This fork carries a drone's 11 g camera and lets it tilt. The datum is the camera's centre on the tilt axis, with x along that axis, y rearward and z up. The camera is 29.4 mm wide, and its rear corners sweep a radius of 11.7 mm. On the +x side a tilt motor's flange bears at x 20.8; its 13 mm bell is 3.9 mm deep and its screws are at y 8.4, z ±3.8. On the other side a 4.98 mm hollow pin is pressed in from outside, with its head seated at x -17.5. The camera's two cables, 1 and 0.6 mm thick, leave through this pin; the tilt motor's flat cable is 0.4 mm thick. The fork is driven by a roll motor on an axis along y at x 5, z 0. Its 3.5 mm shaft has a flat and ends at y 14.8, and an M1.6 screw holds it from the front. A lug on the camera's back, 4 mm wide with its top at y 5.2 to 6.6, z 11.8, must be stopped just past 30° upward tilt. When its +x side rises, the fork itself must be stopped just past 35° of roll, against the roll motor's carrier, whose upright flank stands 7.4 mm from the roll axis at y 24. Motor torque peaks at 6 mN m. Make 50,000 a year.

The loads are small, so fit and low mass decide the shape. It is one PC-ABS moulding, which keeps the motor's seat and the pin's hole on one axis. The arms' inner faces stand at x ±15, 0.3 mm from the camera. The crossbar's face is at y 13.2 and clears the camera's sweep by 1.5 mm.

Both arms are shallow cups, open outward, that take the motor on one side and the cable's way on the other. Covers close them later. The pin's side is slimmer, ending at x -19.6 against 23 for the motor's. The pin's hole is 4.94 mm, a 0.04 mm press fit.

A 6.6 mm hub with a flatted bore takes the roll shaft, so torque doesn't depend on the screw's friction. A stop on the crossbar meets the camera's lug at about 33°. A wing behind the motor's cup reaches back to y 24 and meets the carrier's flank at about 36° of roll. Two clips hold the cables where they start their loop round the roll axis. A plain 1 mm gap, which the draft widens to 1.09 mm at the mouth, would leave even the 1 mm cable loose. The camera's clip, on the pin's side, therefore has a stepped gap: 0.5 mm round the 0.6 mm cable, which goes in first, and 0.87 mm round the 1 mm cable over it. That pinches them by 0.1 and 0.13 mm. For the flat cable a straight gap of 0.3 mm would need a blade of mould steel nearly 13 times as deep as it is thick, against 6 times in the step. Its clip has three staggered lugs instead, 0.8 mm apart along the cable and 0.2 mm across it, which hold the cable by bending it 0.1 to 0.2 mm. A slide from each side forms the cups.

The part in CadQuery (millimetres):

```python
"""Yoke."""

import math
import cadquery as cq

WALL, DRAFT, LEAST_DRAFT = 1.2, 1.0, 0.6
LEAD_IN = 0.3
PILOT = 1.4
PILOT_DRAFT = 0.8
BOSS = 4.0
HEAD_ROOM = 3.6
ROLL_X = 5  # the roll and yaw axes lie toward the pitch motor, through the centre of mass
YOKE_X, YOKE_R, YOKE_END = (15, 16.5, 23), 10.2, 15
YOKE_H, YOKE_STEP, CROSSBAR_Y = 8, 2.6, 13.2
WING = (19.8, 24, 5.6)
PAN_D = 13
PAN_DEEP = 4.3
PAN_SHAFT = 3.5
PAN_FLAT = 1.25
PAN_END = 9.9
PAN_EARS = [(8.4, 3.8), (8.4, -3.8)]
PITCH_FACE = 20.8
ROLL_FACE = 24.7
HUB = 6.6
SEAT_PLAY = 0.1
IDLER = (5, 8, 2)
IDLER_X = (16.2, 17.5, 19.6)
PITCH_LUG, PITCH_STOP = (2, 1.4, 11.8), (11.4, 4, 5.5)  # half width, length, top; tip, underside, top: they meet 33 degrees above level
YOKE_CLIP = (9.6, -4.5)
CLIP_HIGH = 3.8
CLIP_GAP = 0.8  # pinches the camera's 1 mm cable
CLIP_STEP = (0.45, 2.6)  # gap and height of the clip's narrower foot, which pinches the 0.6 mm cable
FLAT_GAP = 0.2  # across the staggered lugs that bend the tilt motor's 0.4 mm flat cable

XY, YZ, XZ = (cq.Plane.named(name) for name in ("XY", "YZ", "XZ"))


def tan(degrees):
    return math.tan(math.radians(degrees))


def ring(sides, z, inset=0.0, r=0.0):
    """A rectangle (x0, x1, y0, y1) at height z, its sides moved in by inset and its corners rounded."""
    x0, x1, y0, y1 = sides
    x0, x1, y0, y1 = x0 + inset, x1 - inset, y0 + inset, y1 - inset
    wire = cq.Wire.makePolygon([(x0, y0, z), (x1, y0, z), (x1, y1, z), (x0, y1, z)], close=True)
    if not r:
        return wire
    face = cq.Face.makeFromWires(wire)
    return face.fillet2D(max(r - inset, 0.3), face.Vertices()).outerWire()


def prism(sides, z0, z1, inset=0.0, r=0.0, draft=DRAFT, on=XY):
    """An outline extruded from z0 to z1, narrowing by the draft as it goes."""
    wires = [ring(sides, z0, inset, r), ring(sides, z1, inset + abs(z1 - z0) * tan(draft), r)]
    return cq.Workplane(obj=cq.Solid.makeLoft(wires, True).moved(cq.Location(on)))


def along_x(sides, x0, x1, inset=0.0, r=0.0, draft=0.0):
    """A prism of an outline in (y, z)."""
    return prism(sides, x0, x1, inset, r, draft, YZ)


def along_y(sides, y0, y1, inset=0.0, r=0.0, draft=0.0):
    """A prism of an outline in (x, z)."""
    return prism(sides, -y0, -y1, inset, r, draft, XZ)


def rod(d, z0, z1, at=(0, 0), draft=0.0, on=XY):
    """A cylinder from z0 to z1, or with draft a cone that narrows toward z1."""
    high = abs(z1 - z0)
    base, way = cq.Vector(at[0], at[1], z0), cq.Vector(0, 0, math.copysign(1, z1 - z0))
    if draft:
        solid = cq.Solid.makeCone(d / 2, d / 2 - high * tan(draft), high, base, way)
    else:
        solid = cq.Solid.makeCylinder(d / 2, high, base, way)
    return cq.Workplane(obj=solid.moved(cq.Location(on)))


def rod_x(d, x0, x1, at=(0, 0), draft=0.0):
    return rod(d, x0, x1, at, draft, YZ)


def rod_y(d, y0, y1, at=(0, 0), draft=0.0):
    return rod(d, -y0, -y1, at, draft, XZ)


def lug(x, y, long, high, on):
    """A lug on z = 0 that starts at x and is centred on y."""
    return prism((x, x + 1.1, y - long / 2, y + long / 2), -0.3, high, draft=LEAST_DRAFT, on=on)


def clip(gap, high, on, long=2.6):
    """Two lugs on z = 0 that pinch a cable which runs along Y between them."""
    return lug(gap / 2, 0, long, high, on).union(lug(-gap / 2 - 1.1, 0, long, high, on))


def stagger(gap, high, on, long=0.8):
    """Three lugs on z = 0, the middle one across from the others, that bend a flat cable which runs along Y between them."""
    return (
        lug(gap / 2, 0, long, high, on)
        .union(lug(-gap / 2 - 1.1, 2 * long, long, high, on))
        .union(lug(-gap / 2 - 1.1, -2 * long, long, high, on))
    )


PITCH_ON = cq.Plane((PITCH_FACE, 0, 0), (0, 1, 0), (1, 0, 0))
ROLL_ON_YOKE = cq.Plane((ROLL_X, ROLL_FACE, 0), (0, 0, 1), (0, 1, 0))  # the roll motor's frame, moved to the roll axis
PAN_HUB = PAN_END - 3.8  # how far from the flange the driven hub begins


def shaft_hole(on):
    d = PAN_SHAFT + SEAT_PLAY
    flat = (-5, PAN_FLAT - (PAN_SHAFT - d) / 2, -5, 5)
    return rod(d, -PAN_END, -PAN_HUB, on=on).intersect(prism(flat, -PAN_END, -PAN_HUB, draft=0, on=on))


def motor_seat(on, d=PAN_D + 3):
    """A ring round a gimbal motor's bell, and bosses for its ears."""
    seat = rod(d, 0, -PAN_DEEP - 0.3, draft=-LEAST_DRAFT, on=on)
    for p in PAN_EARS:
        seat = seat.union(rod(BOSS, 0, -PAN_DEEP - 0.3, p, -DRAFT, on))
    return seat


def motor_room(on):
    room = rod(PAN_D + 0.9, 0, -PAN_DEEP, draft=LEAST_DRAFT, on=on).union(rod(PAN_SHAFT + 1.3, 0, -PAN_HUB, on=on))
    for p in PAN_EARS:
        room = room.union(rod(PILOT, 0, -PAN_DEEP, p, PILOT_DRAFT, on))
    return room


def yoke_side(x0, x1, inset=0.0, draft=DRAFT):
    """The outline of the yoke's arm: round about the pitch axis, square behind it."""
    return rod_x(2 * (YOKE_R - inset), x0, x1, draft=draft).union(
        along_x((0, YOKE_END, -YOKE_H, YOKE_H), x0, x1, inset, 1, draft)
    )


YOKE_INSIDE = cq.Plane((YOKE_X[0], CROSSBAR_Y, 0), (0, 0, 1), (1, tan(LEAST_DRAFT), 0))


def yoke_arm(floor, rim):
    return (
        yoke_side(rim, YOKE_X[0] - 1, draft=-DRAFT)
        .union(rod_x(2 * YOKE_R + 0.9, YOKE_X[0] - 1, rim - YOKE_STEP, draft=DRAFT))
        .intersect(cq.Workplane(YOKE_INSIDE).rect(80, 80).extrude(40))
        # room, and the cable's way out
        .cut(yoke_side(rim, floor, WALL))
        .cut(along_x((YOKE_END - 2, YOKE_END + 1, -3, 0), rim, floor + 1, draft=DRAFT))
    )


PIVOT_PIN = dict(d=IDLER[0] - 0.02, tight=0.04)


def make_yoke():
    (inner, floor, rim), (slim_floor, boss, slim_rim), (tip, *stop), hub = YOKE_X, IDLER_X, PITCH_STOP, (ROLL_X, 0)
    seat = PIVOT_PIN["d"] - PIVOT_PIN["tight"]
    flat_clip, round_clip = (
        cq.Plane((ROLL_X + s * YOKE_CLIP[0], YOKE_END - 0.1, YOKE_CLIP[1]), (0, 0, 1), (0, 1, 0)) for s in (1, -1)
    )
    return (
        yoke_arm(floor, rim)
        .union(yoke_arm(slim_floor, slim_rim).mirror("YZ"))
        .union(along_x((YOKE_END - 0.9, WING[1], WING[2], YOKE_H - 0.3), rim, WING[0], r=0.5, draft=-DRAFT))
        .union(along_y((-inner - 0.5, inner + 0.5, 0.2 - YOKE_H, YOKE_H - 0.2), CROSSBAR_Y, YOKE_END - 0.1))
        .union(rod_y(HUB, ROLL_FACE - PAN_HUB, YOKE_END - 1, hub, -DRAFT))
        .union(along_y((-PITCH_LUG[0], PITCH_LUG[0], *stop), CROSSBAR_Y + 0.3, tip, draft=DRAFT))
        .union(stagger(FLAT_GAP, CLIP_HIGH, flat_clip))
        .union(clip(CLIP_GAP, CLIP_HIGH, round_clip))
        .union(clip(*CLIP_STEP, round_clip, 2.4))
        .union(motor_seat(PITCH_ON))
        .union(rod_x(seat + 2.8, -boss, 0.3 - slim_floor, draft=-DRAFT))
        .cut(motor_room(PITCH_ON))
        .cut(rod_x(seat, 1 - inner, -rim))
        .cut(rod_x(seat + 2 * LEAD_IN, -boss, -boss + LEAD_IN + 0.1, draft=45))
        .cut(shaft_hole(ROLL_ON_YOKE))
        .cut(rod_y(1.8, CROSSBAR_Y, ROLL_FACE, hub))
        .cut(rod_y(HEAD_ROOM, CROSSBAR_Y, ROLL_FACE - PAN_END - WALL, hub))
    )


result = make_yoke()
```
